- Stiff centre of a moulded rubber pump diaphragm, bonded into it, that fastens it to its rod. Three per pump: 6,000 a year.
- Datum: the top of the steel shim on which the core is clamped. The shim is 12 mm across with a 6.1 mm bore.
- Below the shim is a plastic rod head with a 6.2 mm bore, then the rod's M6 thread from 12.5 to 24 mm below datum.
- The diaphragm's gas face is 6.5 mm above datum. The top 2 mm, rubber with fabric and film, must stay unbroken.
- The free, flexing web begins at 16 mm radius.
- Full vacuum above the diaphragm pulls with 171 N, once a turn at 2,700 rpm.
- Moist air and ethanol vapour may be near; no metal may meet the gas.

Nothing may pierce the gas face, so the stud points down and the core has a plain flat top, buried under 2 mm of rubber.

The disc is 32 mm across, which fixes the inner edge of the flexing web at 16 mm radius. It is 2 mm thick. Even with all 171 N at its rim, the moment at the hub is 171 × 10 / (2π × 6) = 45 N mm per mm, or 6 × 45 / 2² = 68 MPa. That is modest for stainless steel. The lower rim has a 0.8 mm chamfer. The upper rim, which lies nearest the flexing web, is rounded to a 0.5 mm radius, because the rubber bends over it at every turn and may crack at a sharp 90° corner.

A 12 mm hub reaches down to the shim and matches its diameter. Clamping therefore does not squeeze the moulded rubber.

The 22 mm M6 stud engages the rod by 9.5 mm. Its pull is only 171 / 20.1 = 8.5 MPa. I turn the core in one piece from 303, which cuts freely and does not rust in moist air.

CAD program (FreeCAD, mm):

```python
"""Diaphragm core, stud down. The brief's datum, the top of the shim, is at z = -5.5; the gas face is at z = 1."""

import FreeCAD as App
import Part
from FreeCAD import Vector

rod_l = 62
rod_top = 45.5
web_t = 2
core_d = 32
core_t = 2
rim_r = 0.5
shim_t = 0.5
rod_head_h = 10.5
stud_l = 22


def turned(profile):
    """Revolves points (radius, height)."""
    points = [Vector(r, 0, z) for r, z in profile]
    face = Part.Face(Part.makePolygon(points + points[:1]))
    return face.revolve(Vector(0, 0, 0), Vector(0, 0, 1), 360)


hub_z = rod_top + rod_head_h + shim_t - rod_l
disc_z = -web_t / 2 - core_t
core_profile = [(2.3, hub_z - stud_l), (3, hub_z - stud_l + 0.7), (3, hub_z), (6, hub_z), (6, disc_z), (core_d / 2 - 0.8, disc_z), (core_d / 2, disc_z + 0.8), (core_d / 2, -web_t / 2)]

core = turned([(0, hub_z - stud_l), *core_profile, (0, -web_t / 2)])

# The rubber bends over the upper rim, so that edge is rounded
rim = Vector(core_d / 2, 0, -web_t / 2)
rim_edges = [e for e in core.Edges if all((v.Point - rim).Length < 1e-6 for v in e.Vertexes)]
core = core.makeFillet(rim_r, rim_edges).Solids[0]

result = core
Part.show(result)
```
